Two of these meet face to face in a vacuum interrupter, so 40,000 are needed a year. Each is brazed by its back, which is the datum, to an 18 mm copper stem with a spigot 9.9 mm across and 1.4 mm long. The meeting faces lie 5 mm from the backs. They carry 400 A under about 294 N, part by 6 mm, break 4 kA and then withstand 75 kV. Together the pair may lose 3 mm to erosion. A floating shield, 42.4 mm across inside, surrounds them and must stay at least 6 mm away.

The face must conduct, resist welding and erode slowly under an arc. Copper-chromium does this, and it is a powder material, so the disc is pressed, sintered and then turned on both sides in two set-ups.

The faces are plain. At 4 kA the arc should stay diffuse without slots to drive it, which a breaking test must confirm. A diameter of 28 mm leaves 7.2 mm to the shield.

The back has a socket 10 mm across and 1.5 mm deep, which leaves 0.05 mm a side round the spigot for filler. Of the 5 mm thickness, 3.5 mm lies over the socket. After an even 1.5 mm of wear 2 mm is left there.

The open gap sees a mean field of 12.5 kV/mm, so the front edge is rounded to 2 mm and the back edge to 1.5 mm. The flat face is 24 mm across.

The model, in OpenSCAD:

```openscad
// Contact. Plain butt contact; its back lies on z = 0.

$fn = 96;

contact_d = 28;
contact_t = 5;
contact_r = 2;
contact_back_r = 1.5;
socket_d = 10;
socket_depth = 1.5;

eps = 0.01;
arc_steps = 24;

// Points of an arc about c, from angle a0 to a1
function arc(c, r, a0, a1) = [
    for (i = [0 : arc_steps])
        let (a = a0 + (a1 - a0) * i / arc_steps)
            c + r * [cos(a), sin(a)]
];

module contact_profile() {
    polygon(concat(
        [[0, 0]],
        arc([contact_d / 2 - contact_back_r, contact_back_r], contact_back_r, -90, 0),
        arc([contact_d / 2 - contact_r, contact_t - contact_r], contact_r, 0, 90),
        [[0, contact_t]]
    ));
}

module contact() {
    difference() {
        rotate_extrude()
            contact_profile();
        translate([0, 0, -eps])
            cylinder(d = socket_d, h = socket_depth + eps);
    }
}

contact();
```
